- Six a year. Each ends the travel of a carriage at the left end of a beam by holding a rubber buffer in its way.
- Datum: x from the midpoint of the fixing threads, toward the carriage; y forward from the rail bed's front edge; z up from the beam's top.
- Fixing: two M6 threads in that front edge, at x ±11, z 10, 16 mm deep.
- Carriage: a plate 20 mm thick, z 50 to 70. Its edge reaches x 35 at the end of the stroke.
- An opening 30 mm wide in the carriage's cover, centred at y 12.5, lets the buffer through.
- Buffer: 20 mm across, 15 mm long, with an M6 x 10 stud.
- Load: the drive's peak push, 850 N. After a power loss a 42 kg carriage may coast in at up to 600 mm/s, with 7.6 J.
- Damp air.

The buffer must sit at z 60, level with the middle of the carriage plate, with its seat at x 20. A block 40 mm wide, 25 deep and 76 high puts that face where it belongs. The M6 thread for the stud is in the middle of the depth, at y 12.5, and 14 mm deep.

Flat bar in 6061 is sawn, then stepped and counterbored on the mill. Two M6 screws enter from the front, with their heads sunk 6.5 mm. The lowest 40 mm is 10 mm wider on the side away from the carriage.

The push acts 50 mm above the screws, which are 22 mm apart. At 850 N each screw takes 850 x 50 / 22 = 1,930 N upright and 425 N level, about 98 MPa in shear. They reach 250 MPa at about 2.2 kN. A coasting carriage at full speed could pass that, so this case is to be tested.

The model, in CadQuery:

```python
"""Mirrored Y stop. Origin, x and z are the brief's, but y counts backward here: the block lies at y -25 to 0."""

import cadquery as cq

CLEAR = {3: 3.4, 4: 4.5, 5: 5.5, 6: 6.6, 8: 9, 10: 11}  # ISO 273 clearance holes
SPOTFACE = {5: (10, 5.5), 6: (11, 6.5), 8: (15, 8.5)}  # counterbores for ISO 4762 heads
BED_T = 20
GUIDES = {25: dict(rail=(23, 22), screw=6, sink=(11, 9), block=(70, 84, 36), holes=(57, 45), tap=8, deep=12),  # HGW25
          20: dict(rail=(20, 17.5), screw=5, sink=(9.5, 8.5), block=(44, 77.5, 30), holes=(32, 36), tap=5, deep=6)}  # HGH20
PLATE_Z = BED_T + GUIDES[20]["block"][2]
PLATE_T = 20
Y_STOP, Y_STOP_STEP, Y_STOP_SCREW = (40, 25, 76), (10, 40), 11


def make_mirrored_y_stop():
    wide, deep, high = Y_STOP
    step_wide, step_high = Y_STOP_STEP
    return (
        cq.Workplane("XZ")
        .polyline([
            (wide / 2, 0),
            (wide / 2, high),
            (-wide / 2, high),
            (-wide / 2, step_high),
            (-wide / 2 - step_wide, step_high),
            (-wide / 2 - step_wide, 0),
        ])
        .close()
        .extrude(deep)
        .copyWorkplane(cq.Workplane("XZ", origin=(0, -deep, 0)))
        .pushPoints([(x, BED_T / 2) for x in (-Y_STOP_SCREW, Y_STOP_SCREW)])
        .cboreHole(CLEAR[6], *SPOTFACE[6])
        .copyWorkplane(cq.Workplane("YZ", origin=(wide / 2, 0, 0)))
        .pushPoints([(-deep / 2, PLATE_Z + PLATE_T / 2)])
        .hole(6, 14)
    )


result = make_mirrored_y_stop()
```
